In a rope hoist, a small roller keeps the last turn of rope in its groove. This lever carries the roller and is pulled by a spring. It works outdoors in wash water.

From the pivot, with minus toward the roller:

- Pivot: 8 mm shoulder screw, with 6.5 mm of length free for the lever.
- Roller screw: M6, at −35, +4. The rope pushes it up with 120 N, 27 mm beside the lever's middle plane.
- Spring anchor: a 4 mm pin at −62, 0, pulled down with 70 N, 13.5 mm beside the middle plane on the side away from the roller.
- A fixed 4 mm stop pin stands at +16, −5. The lever must swing 6° each way, to follow a flattened rope, and no further.
- 200 a year.

The lever is a flat plate of 6 mm stainless 304, laser cut. That fits the 6.5 mm on the shoulder with 0.5 mm of play, and needs no coating in the wet.

The spring sits further out than the roller, so its pull is multiplied: 70 N × 62 / 35 = 124 N on the rope.

The stop is a hole round the fixed pin. At a radius of 16.8 mm, a swing of 12° in all asks for a hole of 7.5 mm round the 4 mm pin. It limits both directions with one pin and no extra piece.

Roller and spring pull on opposite sides of the plate and twist it the same way, by 120 N × 27 mm + 70 N × 13.5 mm = 4.2 N m. At its 16 mm deep neck that makes about 28 MPa. After cutting, the pivot is drilled to 8.1 mm, the roller's hole is tapped M6, and the anchor's hole is reamed to 4 mm for a press fit. Tumbling takes off the sharp edges.

CAD program (CadQuery, mm):

```python
"""Pinch lever."""

import math
import cadquery as cq

SHEAVE_Y = 205
PINCH_PIVOT = 240
PINCH_SWING = 6
PINCH_HOOK = (178, 145)
LEVER_T = 6
PINCH_RISE = 4
LEVER_STOP = (16, -5)


def sin(degrees):
    return math.sin(math.radians(degrees))


def play(radius, swing, pin):
    """A hole in which a pin at that radius stops after that swing."""
    return round(pin + 2 * 2 * radius * sin(swing / 4), 2)


# The pinch lever; its pivot is the origin and its roller lies toward -X.
stop = play(math.hypot(*LEVER_STOP), 2 * PINCH_SWING, 4)
end = PINCH_HOOK[0] - PINCH_PIVOT - 7
sheave = SHEAVE_Y - PINCH_PIVOT

lever = (
    cq.Workplane("XY")
    .polyline([(end, -6), (-12, -6), (12, -14), (24, -14), (24, 3), (0, 9), (sheave, PINCH_RISE + 8), (end, 6)])
    .close()
    .extrude(LEVER_T)
)

# Rounded corners: the hook end, the pivot end, then the back
lever = lever.edges("|Z and <X").fillet(5)
lever = lever.edges("|Z").edges(cq.selectors.BoxSelector((-13, -15, -1), (25, 4, LEVER_T + 1))).fillet(6)
lever = lever.edges("|Z").edges(cq.selectors.BoxSelector((sheave - 1, 8, -1), (1, 13, LEVER_T + 1))).fillet(20)

# Pivot, M6 thread at its major diameter, reamed hook pin hole and stop
for at, d in [
    ((0, 0), 8.1),
    ((sheave, PINCH_RISE), 6),
    ((PINCH_HOOK[0] - PINCH_PIVOT, 0), 4),
    (LEVER_STOP, stop),
]:
    lever = lever.faces(">Z").workplane(origin=(0, 0, LEVER_T)).pushPoints([at]).hole(d)

result = lever
```
